Where the robot's mast slides out of the shoulder, we need something that steadies it and closes most of the gap. The mast's outside is 164 across, made up of three painted aluminium ribs with lamp troughs between them. It travels 500 mm at 30 mm/s, several times a night, in peroxide mist and without lubrication. Two rails inside the torso guide it. On the last 58 mm down, its round cap and the painted plastic foot of the head, both 164 across, follow the ribs through the hole.

All sizes are from the mast's axis. The part lies in a 2 mm space between the frame's top plate and the cover above; both have a hole of 170. Three M4 screws pass through that space at radius 98, at 60, 180 and 300° from the front. A cable hole of 15 at radius 116 and a tool hole of 12 at radius 118 must stay open. The mast's true position varies by about a millimetre from robot to robot. We build 300 a year.

PTFE slides dry on painted aluminium, and peroxide does not attack it, so the part is a flat ring cut from 2 mm sheet. That thickness fills the space between plate and cover, and the cover's own screws clamp it.

The bore is 166, which leaves 1 mm at the ribs. These take up only a quarter of the way round: with the mast raised, the lamp troughs stay open, 24 mm wide in front of the tubes, and the ring does not close most of the gap. It cannot reach into the troughs, because the cap and the head's foot must pass; clean air blown out of the torso has to keep the mist out there. Only with the mast right down is the gap 1 mm all round. The plates' holes leave 3 mm, so the mast meets the ring before it can touch metal. The ring does not steady the mast as it runs, for the two do not touch: the rails do that, and the ring only catches a mast that is pushed 1 mm aside.

The screw holes are 6.6 for M4 screws. That gives 1.3 mm of shift in any direction: the ring is centred round the mast as it stands, and then clamped. Tight holes would pass the frame's error on to the gap. PTFE creeps under the screws, so they are tightened again after a day. If the ring still slips, they stop it while its bore stands 0.7 mm inside the plates' holes.

Outside it measures 212. The edge at radius 106 stays clear of the cable hole, which begins at 108.5, and of the tool hole at 112, and it keeps 4.7 mm of material outside the screw holes.

CAD program (OpenSCAD, mm):

```openscad
// Neck wiper.

$fn = 360;

CLEAR_6 = 6.6;  // clearance hole for M6
WALL = 3;  // all formed covers
FLAP_BEARINGS = [60, 180, 300];
WELL_Z = 1042;
NECK_R = 82;

PLATE_T = 6;
UPPER_Z = 1031;
UPPER_TOP = UPPER_Z + PLATE_T;
WIPER_R = 106;
WIPER_T = WELL_Z - WALL - UPPER_TOP;

function polar(r, bearing) = [r * sin(bearing), -r * cos(bearing)];

WELL_SCREWS = [for (b = FLAP_BEARINGS) polar(98, b)];

// Round holes, to be cut from a sketch.
module holes(points, d) {
    for (p = points)
        translate(p) circle(d = d);
}

module wiper() {
    linear_extrude(WIPER_T)
        difference() {
            circle(WIPER_R);
            holes([[0, 0]], 2 * NECK_R + 2);
            holes(WELL_SCREWS, CLEAR_6);  // wide, so that it is set round the mast
        }
}

wiper();
```
